Each of a quadcopter's four arm ends needs protection from knocks and from the ground, 1,200 pieces a year. With z from the arm's top face on the motor's axis, the arm is 6 mm thick and ends in a 31 mm disc, with a flare from 17 mm wide to 12 mm at 42 mm inward; the motor's base is 30 mm across and 4 mm high, its 36 mm bell turns from z = 4.5 up, three leads leave inward, and four M3 screws on a 19 mm circle come from below through this part and the arm and must stay tight. The ground lies at z = −62, and if the aircraft leans sideways, about a line 80 to 88 mm inboard of the motor, this part must touch before the 178 mm propeller, which turns above z = 22; the arm points outward at 60° to the aircraft's length.

A hard plastic would crack at the first kerb, so the guard is TPU. At 1,200 a year a mould pays. TPU clings to the steel, though, and the cup is 9.7 mm deep inside: with no draft, its upright walls would stick in the mould. So they lean 1°, as do the channel's and the pod's. The cup opens upward from the floor, by 0.17 mm a side at the rim, and its outside widens by 0.19 mm a side from the rim down. Only the 2 mm deep sleeve holes stay straight, for their grip, and the foot's window, which a slide in the mould forms through 2.6 mm of wall.

It is a cup, 35 mm across at the rim, that fits the arm end with 0.25 mm of play at the bottom, 0.1 mm more at the arm's top, and has a 2 mm floor underneath. The rim stops at z = 3.7, 0.8 mm below the turning bell, and is open inward for the leads.

Screws that clamp soft TPU would work loose. The floor therefore has four 4.42 mm holes that grip 4.5 mm metal sleeves, and the clamping force goes through those into the arm.

The foot slopes outward at 20° and ends 26.5 mm below the arm's top, 24.8 mm from the axis. It meets the ground at a lean of 18 to 19°, when the blade tips are still about 30 mm up. It tapers from 22 to 7 mm wide and has a window. A hollow pod under the arm takes knocks from below.

The model, in build123d:

```python
"""Motor guard."""

import math
from build123d import *

ARM_T = 6
ARM_W, ARM_PAD_D, ARM_FLARE_W, ARM_FLARE_END = 12, 31, 17, 42
MOTOR_PCD, SHAFT_RELIEF_D = 19, 8  # four M3 on the 19 mm motor circle
GUARD_D, GUARD_FLOOR, GUARD_RIM, GUARD_PLAY, GUARD_WALL, GUARD_END = 35, 2, 3.7, 0.25, 1.5, 41
GUARD_UNDER, GUARD_ROUND, POD_DEPTH, POD_W = -ARM_T - GUARD_FLOOR, 1, 5, 14
GUARD_DRAFT = 1  # lets the clinging TPU leave the mould; only the sleeve holes and the foot's window stay straight
DRAFT_SLOPE = math.tan(math.radians(GUARD_DRAFT))
GUARD_BASE_D = GUARD_D + 2 * (GUARD_RIM - GUARD_UNDER) * DRAFT_SLOPE  # the cup's outside at its underside; GUARD_D is the rim's
GUARD_SLEEVE_D, GUARD_SLEEVE_PRESS = 4.5, 0.08  # the motor screws clamp the arm through metal sleeves, captive in the soft guard
FOOT_LEAN, FOOT_TIP_Z, FOOT_ROOT_W, FOOT_TIP_W, FOOT_T, FOOT_WINDOW, FOOT_WINDOW_Z = 20, -26.5, 22, 7, 2.6, (5, 8), -15
ON_FLOOR = (Align.CENTER, Align.CENTER, Align.MIN)


def outline(corners, radius=0):
    """A face through the corners, rounded by their third number or else by radius."""
    with BuildSketch(mode=Mode.PRIVATE) as sketch:
        with BuildLine():
            Polyline(*[c[:2] for c in corners], close=True)
        make_face()
        for x, y, *own in corners:
            if r := own[0] if own else radius:
                fillet(sketch.vertices().sort_by_distance((x, y, 0))[0], r)
    return sketch.sketch


def symmetric(half):
    return [*half, *[(x, -y, *r) for x, y, *r in reversed(half)]]


def arm_flare(grow=0):
    """The flare behind the arm's motor pad, in plan."""
    return outline(symmetric([(-ARM_FLARE_END, ARM_W / 2 + grow), (-ARM_PAD_D / 2, ARM_FLARE_W / 2 + grow), (0, ARM_FLARE_W / 2 + grow)]))


def foot_face(z):
    """How far from the motor's axis the foot's outer face lies at z."""
    return GUARD_BASE_D / 2 + (GUARD_UNDER + GUARD_ROUND - z) * math.tan(math.radians(FOOT_LEAN))


under, knee, side = GUARD_UNDER, GUARD_UNDER + GUARD_ROUND, GUARD_PLAY + GUARD_WALL
spread = -under * DRAFT_SLOPE  # a wall's draft between the arm's top and the underside
with BuildPart(mode=Mode.PRIVATE) as foot:
    with BuildSketch(Plane.XZ):
        add(outline([(GUARD_D / 4, -ARM_T), (foot_face(-ARM_T), -ARM_T), (foot_face(FOOT_TIP_Z), FOOT_TIP_Z),
                     (foot_face(FOOT_TIP_Z) - FOOT_T, FOOT_TIP_Z), (foot_face(under) - FOOT_T, under), (GUARD_D / 4, under)]))
    extrude(amount=FOOT_ROOT_W / 2, both=True)
    with BuildSketch(Plane.YZ):
        add(outline([(-FOOT_ROOT_W / 2 - spread, 0, 0), (-FOOT_ROOT_W / 2, under, 0), (-FOOT_TIP_W / 2, FOOT_TIP_Z, 2.5), (FOOT_TIP_W / 2, FOOT_TIP_Z, 2.5), (FOOT_ROOT_W / 2, under, 0), (FOOT_ROOT_W / 2 + spread, 0, 0)]))
        with Locations((0, FOOT_WINDOW_Z)):
            Rectangle(*FOOT_WINDOW, mode=Mode.SUBTRACT)
    extrude(amount=GUARD_D, mode=Mode.INTERSECT)
with BuildPart(mode=Mode.PRIVATE) as pod:
    with BuildSketch(Plane.XZ):
        add(outline([(-GUARD_END + 0.5, knee, 0), (-GUARD_END + 4, under - POD_DEPTH, 3), (-22, under - POD_DEPTH + 1, 6), (-13, knee, 0)]))
    extrude(amount=POD_W, both=True)
    with BuildSketch(Plane.YZ):
        top = POD_W / 2 + (POD_DEPTH - under) * DRAFT_SLOPE
        add(outline([(-top, 0), (-POD_W / 2, under - POD_DEPTH), (POD_W / 2, under - POD_DEPTH), (top, 0)]))
    extrude(amount=-GUARD_END, mode=Mode.INTERSECT)
with BuildPart() as part:
    with Locations((0, 0, under)):
        Cone(GUARD_BASE_D / 2, GUARD_D / 2, GUARD_RIM - under, align=ON_FLOOR)
    fillet(part.edges().sort_by(Axis.Z)[0], GUARD_ROUND)
    for z, inset in ((under, 0), (0, spread)):  # the channel narrows upward
        with BuildSketch(Plane.XY.offset(z)):
            add(outline(symmetric([(-GUARD_END + inset, ARM_W / 2 + side + spread - inset, 0.5), (-10 + inset, ARM_FLARE_W / 2 + side + 0.5 + spread - inset, 0)])))
    loft(ruled=True)
    add(pod.part)  # landing pod
    add(foot.part)
    with Locations((0, 0, -ARM_T)):
        Cone(ARM_PAD_D / 2 + GUARD_PLAY, ARM_PAD_D / 2 + GUARD_PLAY + 2 * ARM_T * DRAFT_SLOPE, 2 * ARM_T, align=ON_FLOOR, mode=Mode.SUBTRACT)
    for rise in (0, 2 * ARM_T):
        with BuildSketch(Plane.XY.offset(rise - ARM_T)):
            add(arm_flare(GUARD_PLAY + rise * DRAFT_SLOPE))
    loft(ruled=True, mode=Mode.SUBTRACT)
    with BuildSketch(Plane.XY):
        with Locations((-GUARD_D / 2, 0)):
            Rectangle(GUARD_D / 2, ARM_FLARE_W + 2 * side)
    extrude(amount=ARM_T, taper=-GUARD_DRAFT, mode=Mode.SUBTRACT)
    with BuildSketch(Plane.XY.offset(under - 2)):
        with Locations((-GUARD_END + 13, 0)):
            Rectangle(14, POD_W - 2 * GUARD_WALL)
    extrude(amount=ARM_T, taper=-GUARD_DRAFT, mode=Mode.SUBTRACT)  # the pod is hollow
    with Locations((0, 0, under)):
        Cone(SHAFT_RELIEF_D / 2, SHAFT_RELIEF_D / 2 + ARM_T * DRAFT_SLOPE, ARM_T, align=ON_FLOOR, mode=Mode.SUBTRACT)
    with BuildSketch(Plane.XY.offset(under)):
        with PolarLocations(MOTOR_PCD / 2, 4, 45):
            Circle((GUARD_SLEEVE_D - GUARD_SLEEVE_PRESS) / 2)
    extrude(amount=ARM_T, mode=Mode.SUBTRACT)

result = part.part
```
